Inside a robot's ball head, this part stands on the neck and carries the head's tilt axis, which runs sideways through the ball's centre, the datum (x forward, y left, z up). The neck is a 30 mm tube with leads in its 18 mm bore, its top at z -108 with three M3 threads and two 3 mm dowels, 5 mm proud, on a 24 circle; a steel ring, 30 mm across and 3 thick, goes under the heads of the neck's screws; a worm gearmotor has its face at y 42, with a gearbox 46 high, 32 wide and 25 deep from z 14.5 down, and a motor under it that reaches z -70.5 with its tags; metal bearing plates, 44 high and 28 wide, lie outside y ±46 between z -30 and 14, each with a 14 mm spigot through its arm on the tilt axis and four M3 screws at x ±9, z 8 and -25, which on the left also hold the gearmotor; an angle sensor's board, its outer face at y -38.5, is held to the right arm by two 2.9 mm tapping screws at x ±7, z -9; the head's frame swings outside y ±56, but for two rubber buffers that end its tilt against the left arm's edges at y 48, z -55. The shell, 117 mm inside radius, tilts 10 degrees each way and has a 78 x 34 slot below that must never show the inside. It bears a 1.3 kg head, 10 N sideways at the crown (z 120) and 3.2 N m of turning, and 20 are needed a year.

Two arms, a foot and a spherical shield meet here. Printed in PA12 they are one piece; machined, they would be several.

- The arms are 32 mm wide and 10 thick. Beside the bearing plates they thin to 4 mm. Push and weight also press one bearing down with about 18 N, 5.5 mm outside the arm's middle. If that arm took the whole 10 N too, its section at z -31 would see (310 + 100) / 85 = 4.8 MPa.
- The shield is 2 mm thick with an outer radius of 116, 1 mm inside the shell. At 126 x 52 it overlaps the slot by 24 mm at each end, more than the 21 mm the slot travels.
- The foot is 6 mm thick over the neck. One dowel hole is 0.1 tight; the other is a slot, 3 x 3.6, pointing at it, which absorbs the print's scatter. At 3.2 N m each dowel presses with 133 / (3 x 5) = 9 MPa.
- A raised lip narrows the bore to 16 mm and keeps the leads off the ring under the clamping screws.

The part in build123d (millimetres):

```python
"""Yoke."""

import math
from build123d import *

GAP = 0.2  # a side, round the neck, its ring and the bearing plates' spigots; the motor's screw holes are wider by it
HEAD_R = 120
HEAD_Z = 660
CLEAR = {2: 2.4, 2.9: 3.2, 3: 3.4, 4: 4.5, 5: 5.5, 8: 8.5}
PILOT = {2.2: 1.7, 2.9: 2.3}  # for tapping screws in nylon
INSERT_D = {2: 3, 3: 4, 4: 5}
THIN_LEAD = 0.3
BOARD_T = 1.6
WORM_HOLES = [(8, 9), (-25, 9)]
DOWEL_D = 3
SENSOR_HOLES = [(1.5, 7), (1.5, -7)]
SENSOR_CHIP_X = -7.5
NECK_D = 30
NECK_BORE = 18
NECK_TOP = 552
NECK_PCD = 24
NECK_RING_T = 3
NYLON_PRESS = 0.1
DOWEL_FLOAT = 0.6  # the second dowel stands in a slot that points at the first
LOOM_LIP = (1, 5)
YOKE_W, YOKE_Y, TILT_MOTOR_Y, YOKE_FLOOR, YOKE_KNEE, YOKE_TOP = 32, 52, 42, -102, -76, 16
SHIELD_R, SHIELD = (114, 116), (126, 52)
TILT_PLATE, TILT_PLATE_X, TILT_SENSOR_STAND = (44, 28), -8, 3.5  # a bearing plate lies over the worm motor's holes
YOKE_ARM_T = 4
TILT_SPIGOT = 14
UP, DOWN = (Align.CENTER, Align.CENTER, Align.MIN), (Align.CENTER, Align.CENTER, Align.MAX)
CUT, KEEP = Mode.SUBTRACT, Mode.INTERSECT


def polar(radius, degrees):
    return radius * math.cos(math.radians(degrees)), radius * math.sin(math.radians(degrees))


def both_sides(points):
    return [(x, side * y) for side in (1, -1) for x, y in points]


def radial(degrees, radius, z):
    """A place whose z points outward from the upright axis, and whose y points up."""
    return Rot(0, 0, degrees) * Location(Plane.YZ.offset(radius)) * Pos(0, z, 0)


def turned(profile):
    """A round body from its (radius, z) corners."""
    with BuildPart() as body:
        with BuildSketch(Plane.XZ):
            Polygon(*profile, align=None)
        revolve(axis=Axis.Z)
    return body.part


def within(body, *limits, less=()):
    """What the body shares with all the limits, without the bodies in less."""
    with BuildPart() as rest:
        add(body)
        for limit in limits:
            add(limit, mode=KEEP)
        for other in less:
            add(other, mode=CUT)
    return rest.part


def circle_of(diameter, count, start=0):
    return [polar(diameter / 2, start + k * 360 / count) for k in range(count)]


TILT_SENSOR = radial(-90, TILT_MOTOR_Y - TILT_SENSOR_STAND - BOARD_T, 0) * Rot(0, 0, -90) * Pos(-SENSOR_CHIP_X, 0, 0)


def ball(outer, inner=0):
    with BuildPart() as shell:
        Sphere(outer, rotation=(90, 0, 0))
        if inner:
            Sphere(inner, rotation=(90, 0, 0), mode=CUT)
    return shell.part


NECK_SCREWS, NECK_DOWELS = circle_of(NECK_PCD, 3), circle_of(NECK_PCD, 2, 90)
TILT_PLATE_Y = TILT_MOTOR_Y + YOKE_ARM_T
TILT_PLATES = [radial(side, TILT_MOTOR_Y, 0) * Rot(0, 0, 90) for side in (90, -90)]

foot, socket, step = NECK_D / 2 + 5, NECK_TOP - HEAD_Z, TILT_PLATE_X - TILT_PLATE[0] / 2 - 1
with BuildPart() as yoke:
    with BuildSketch(Plane.YZ):
        half = [(foot, socket - 2), (YOKE_Y, YOKE_KNEE - 4), (YOKE_Y, step), (TILT_PLATE_Y, step), (TILT_PLATE_Y, YOKE_TOP), (TILT_MOTOR_Y, YOKE_TOP), (TILT_MOTOR_Y, YOKE_KNEE),
                (NECK_D / 2 - 1, YOKE_FLOOR)]
        Polygon(*half, *[(-y, z) for y, z in half[::-1]], align=None)
    extrude(amount=YOKE_W / 2, both=True)
    fillet(yoke.edges().filter_by(Axis.Y).group_by(Axis.Z)[-1], 6)
    add(within(turned([(0, YOKE_FLOOR), (foot, YOKE_FLOOR), (foot, -HEAD_R), (0, -HEAD_R)]), ball(SHIELD_R[1] - 1)))
    with BuildSketch(Plane.XY.offset(-HEAD_R), mode=Mode.PRIVATE) as shield:  # it backs the slot in the head's shell
        SlotOverall(*SHIELD)
    add(within(ball(*SHIELD_R[::-1]), extrude(shield.sketch, amount=40, mode=Mode.PRIVATE)))
    add(turned([(0, YOKE_FLOOR), (NECK_BORE / 2, YOKE_FLOOR), (NECK_BORE / 2, socket), (NECK_D / 2 + GAP, socket), (NECK_D / 2 + GAP, socket - 6), (NECK_D / 2 + 1.6, socket - 9), (0, socket - 9)]), mode=CUT)
    with Locations((0, 0, YOKE_FLOOR)):
        Cylinder(NECK_D / 2 + GAP, NECK_RING_T, align=UP, mode=CUT)
        for points, diameter in ((NECK_SCREWS, CLEAR[3]), (NECK_DOWELS[:1], DOWEL_D - NYLON_PRESS)):  # the screws draw it down over the dowels
            with Locations(*points):
                Cylinder(diameter / 2, YOKE_FLOOR - socket, align=DOWN, mode=CUT)
    with Locations((*NECK_DOWELS[0], socket)):
        Cone(DOWEL_D / 2 + THIN_LEAD, DOWEL_D / 2 - THIN_LEAD, 2 * THIN_LEAD, align=UP, mode=CUT)
    for width, depth, taper in ((DOWEL_D, YOKE_FLOOR - socket, 0), (DOWEL_D + 2 * THIN_LEAD, 2 * THIN_LEAD, 45)):  # the second dowel's slot and its lead-in
        with BuildSketch(Plane.XY.offset(socket)), Locations(NECK_DOWELS[1]):
            SlotCenterToCenter(DOWEL_FLOAT, width, rotation=90)
        extrude(amount=depth, taper=taper, mode=CUT)
    bore, lip = NECK_BORE / 2, NECK_BORE / 2 - LOOM_LIP[0]
    add(turned([(bore, socket), (bore, YOKE_FLOOR + LOOM_LIP[1]), (lip + THIN_LEAD, YOKE_FLOOR + LOOM_LIP[1]), (lip, YOKE_FLOOR + LOOM_LIP[1] - 1), (lip, socket + 2)]))
    Cylinder(TILT_SPIGOT / 2 + GAP, 2 * YOKE_Y, rotation=(90, 0, 0), mode=CUT)
    for seat, hole in zip(TILT_PLATES, (CLEAR[3] + GAP, INSERT_D[3])):  # the motor's screws pass through the left arm
        with Locations(seat), Locations(*both_sides(WORM_HOLES)):
            Cylinder(hole / 2, YOKE_ARM_T, align=UP, mode=CUT)
    with Locations(TILT_SENSOR), Locations(*SENSOR_HOLES):
        Cylinder(3.25, 2 * YOKE_Y, align=DOWN, mode=CUT)  # the driver comes through the other arm
        with Locations((0, 0, BOARD_T)):
            Cylinder(3.25, 4, align=UP)
            Cylinder(PILOT[2.9] / 2, 10, align=UP, mode=CUT)

result = yoke.part
```
